On top of a four-duct drone, a plate carries the soft mounts of the camera cradle. All positions are from the craft's centre.

- Below: four posts with M3 threads at (±29.1, ±29.1).
- Above: eight rubber dampers at (±53, ±22) and (±22, ±53). Each buttons into the plate by a groove 10 mm across and 3 mm long, with flanges 14.5 mm across.
- Camera and cradle, 1.7 kg, pull or push with 45 N in all at full throttle.
- The dampers should set the softness of the mount, not the plate.
- Air enters the ducts below within 65.5 mm of (±80, ±80). Cover as little of that as the dampers allow.
- Yearly need: 400.

The dampers sit outside the posts, so the plate works as four short overhangs. Their grooves call for 3 mm. I use phenolic laminate, which is light and routes to this outline without tooling.

Each side carries 45/4 = 11 N, 24 mm beyond the post line. Even if only the 51 mm left beside the side slot worked over that whole length, at a modulus of 7 GPa it would bend 0.06 mm. So the dampers stay the soft part. Stress is only about 3 MPa.

The body is an octagon 104 mm across, cut off at the corners to cover less of the inlets. Only round eyes of 9.2 mm radius reach out to the dampers, enough to back the 14.5 mm flanges. Fillets of 3 mm join them to the body. The eyes still overhang the inlets by about 11 mm, which the damper positions force, and the cut corners by 9 mm. Four slots and two windows lighten the middle.

The part in OpenSCAD (millimetres):

```openscad
// Deck.

$fn = 96;

eps = 0.01;

MOTOR_XY = 80;
BOSS_R = 72;  // four bosses on each duct, one pair in line with the arm
THICK_T = 3;
POST_IN = MOTOR_XY - BOSS_R / sqrt(2);
M3_CLEAR = 3.2;
DAMPER_XY = [53, 22];
DAMPER_NECK = 10;
LOBE_R = 9.2;
QUARTERS = [[1, -1], [-1, -1], [-1, 1], [1, 1]];  // front right, rear right, rear left, front left

// The corner of one eighth, mirrored and turned into a whole outline.
function four_sides(corner) = [
    for (a = [0:90:270], s = [-1, 1])
        let (x = corner[0], y = s * corner[1])
            [cos(a) * x - sin(a) * y, sin(a) * x + cos(a) * y]
];

DAMPERS = four_sides(DAMPER_XY);
INNER_POSTS = POST_IN * QUARTERS;

// The face with an eye for each damper.
module lobed() {
    difference() {
        offset(r = -3) offset(delta = 3) union() {
            children();
            for (p = DAMPERS) translate(p) circle(LOBE_R);
        }
        for (p = DAMPERS) translate(p) circle(d = DAMPER_NECK);
    }
}

module slot(length, width) {
    hull()
        for (s = [-1, 1])
            translate([s * (length - width) / 2, 0]) circle(d = width);
}

module rounded_rectangle(size, r) {
    hull()
        for (q = QUARTERS)
            translate([q[0] * (size[0] / 2 - r), q[1] * (size[1] / 2 - r)]) circle(r);
}

module deck() {
    difference() {
        linear_extrude(THICK_T) lobed() polygon(four_sides([52, 28]));

        translate([0, 0, -eps]) linear_extrude(THICK_T + 2 * eps) {
            for (p = INNER_POSTS) translate(p) circle(d = M3_CLEAR);
            for (a = [0:90:270])
                rotate(a) translate([40.5, 0]) rotate(90) slot(28, 9);
            for (s = [-1, 1])
                translate([0, s * 48 / 2]) rounded_rectangle([34, 12], 4);
        }
    }
}

deck();
```
